Each bottom corner of a machine of 200 to 230 kg has a levelling foot and, next to it, a castor. The cabinet's floor there is only 1.5 mm steel. A reinforcement inside the cabinet has to take both. Datum: the foot's axis.

- Foot: M16 stem with a nut above and below.
- Castor: its plate is screwed on from below with four M6 screws on a 50 mm square. The centre is 10 mm towards the machine's middle and 120 mm along the side.
- Cabinet walls stand 34 mm outward from the foot's axis and 33.5 mm beyond it at the end.
- Worst load: with 10 kg of glue and 200 N on its table, the machine rocks on two diagonal feet, up to 1300 N each.
- The corners are left- and right-handed, but one part number is wanted.
- The castor must come off from below alone, without a second spanner inside.
- 600 a year.

Thickness does two jobs here: it spreads 1300 N from the M16 nut into the thin floor, and it holds threads for the castor. Plate of 6 mm S235 gives the M6 screws one diameter of thread, so no loose nuts are needed.

The plate is cut by laser, 76 × 186 mm with 4 mm corners, and covers foot and castor in one piece. It stops 4 to 5.5 mm short of the cabinet's walls, which leaves room for a small fillet weld all round. The foot's hole is 17 mm. The four castor holes are tapped through after cutting.

Every hole goes straight through and neither face has a feature of its own. Turned over, the pad fits the opposite hand, so one part serves all four corners. S235 welds readily to the floor, and the pad is powder coated with it.

The part in OpenSCAD (millimetres):

```openscad
// Foot pad. Doubler welded into each corner, for the levelling foot and the castor

$fn = 96;

PAD = 6;
CLEAR_16 = 17;  // ISO 273
FOOT_X = 815;
FOOT_Y = 35;
CASTOR_X = 805;
CASTOR_Y = 155;
CASTOR_HOLES = 50;
eps = 0.01;

// Four points, a by a apart.
function square_points(a, at = [0, 0]) =
    [for (i = [-1, 1], j = [-1, 1]) [at[0] + i * a / 2, at[1] + j * a / 2]];

// Holes through the pad.
module holes(points, d) {
    for (p = points)
        translate([p[0], p[1], -eps])
            cylinder(d = d, h = PAD + 2 * eps);
}

// A block with rounded upright edges.
module block(x0, x1, y0, y1, z0, z1, r) {
    translate([x0 + r, y0 + r, z0])
        linear_extrude(z1 - z0)
            offset(r = r)
                square([x1 - x0 - 2 * r, y1 - y0 - 2 * r]);
}

difference() {
    block(-46, 30, -28, CASTOR_Y - FOOT_Y + 38, 0, PAD, 4);
    holes([[0, 0]], CLEAR_16);
    holes(square_points(CASTOR_HOLES, at = [CASTOR_X - FOOT_X, CASTOR_Y - FOOT_Y]), 6);
}
```
